- A belt drive in a robot's forearm is closed by a screwed cover; this part keeps coolant mist out of the joint.
- The milled land on the forearm is 11 mm wide. Its outer edge follows two arcs, R91 and R70, with centres 212 mm apart, joined by tangents.
- Ten M4 screws pass through. From the R91 centre, with x toward the other: radius 85.5 at ±90 and ±150 degrees, and (106, ±75.4). From the R70 centre: radius 64.5 at ±90 and ±35 degrees.
- The belt runs inside and must not touch it.
- The cover comes off whenever the belt is tensioned.
- 800 a year.

The land is flat and milled, so a thin flat seal is enough: NBR sheet, 1.5 mm, which withstands oil and coolant. The screws squeeze it by a fifth, to 1.2 mm. The widest gap between screws is about 107 mm.

It covers the whole 11 mm land and ends flush with its inner edge, so nothing hangs into the belt's room. The 4.5 mm holes run along the middle of the band and leave about 3 mm of rubber on each side. That is the narrowest place, and the reason not to open the holes further.

One steel-rule die cuts outline, opening and holes together, which keeps the narrow edges even. The long ring is limp, but the ten screws hold it in line when the cover goes back on.

The model, in FreeCAD:

```python
"""Cheek gasket."""

import math
import FreeCAD as App
import Part
from FreeCAD import Vector

CLEAR = {3: 3.4, 4: 4.5, 5: 5.5, 6: 6.6, 8: 9, 10: 11, 12: 13.5, 16: 17.5}
GASKET = 1.5


def polar(radius, degrees):
    return radius * math.cos(math.radians(degrees)), radius * math.sin(math.radians(degrees))


def both_sides(half):
    """An outline from its half at positive second coordinates."""
    return [*half, *[(p[0], -p[1], *p[2:]) for p in half[::-1] if p[1]]]


def two_rounds(r1, r2, apart):
    """Two circles on the sketch's x axis, and their common tangents."""
    lean = math.degrees(math.acos((r1 - r2) / apart))
    (u1, v1), (u2, v2) = polar(r1, lean), polar(r2, lean)
    a, b = Vector(u1, v1, 0), Vector(u1, -v1, 0)
    c, d = Vector(apart + u2, -v2, 0), Vector(apart + u2, v2, 0)
    return Part.Face(Part.Wire([
        Part.Arc(a, Vector(-r1, 0, 0), b).toShape(),
        Part.LineSegment(b, c).toShape(),
        Part.Arc(c, Vector(apart + r2, 0, 0), d).toShape(),
        Part.LineSegment(d, a).toShape(),
    ]))


CHEEK_R = 91
CHEEK_TAIL_R = 70
CHEEK_LONG = 212
CHEEK_RIM = 11
COVER_SPOTS = both_sides([*[polar(CHEEK_R - CHEEK_RIM / 2, a) for a in (150, 90)], (CHEEK_LONG / 2, (CHEEK_R + CHEEK_TAIL_R - CHEEK_RIM) / 2 + 0.4),
                          *[(CHEEK_LONG + polar(CHEEK_TAIL_R - CHEEK_RIM / 2, a)[0], polar(CHEEK_TAIL_R - CHEEK_RIM / 2, a)[1]) for a in (90, 35)]])

up = Vector(0, 0, GASKET)
gasket = two_rounds(CHEEK_R, CHEEK_TAIL_R, CHEEK_LONG).extrude(up)
gasket = gasket.cut(two_rounds(CHEEK_R - CHEEK_RIM, CHEEK_TAIL_R - CHEEK_RIM, CHEEK_LONG).extrude(up))
gasket = gasket.cut([Part.makeCylinder(CLEAR[4] / 2, GASKET, Vector(x, y, 0)) for x, y in COVER_SPOTS])

result = gasket
Part.show(result)
```
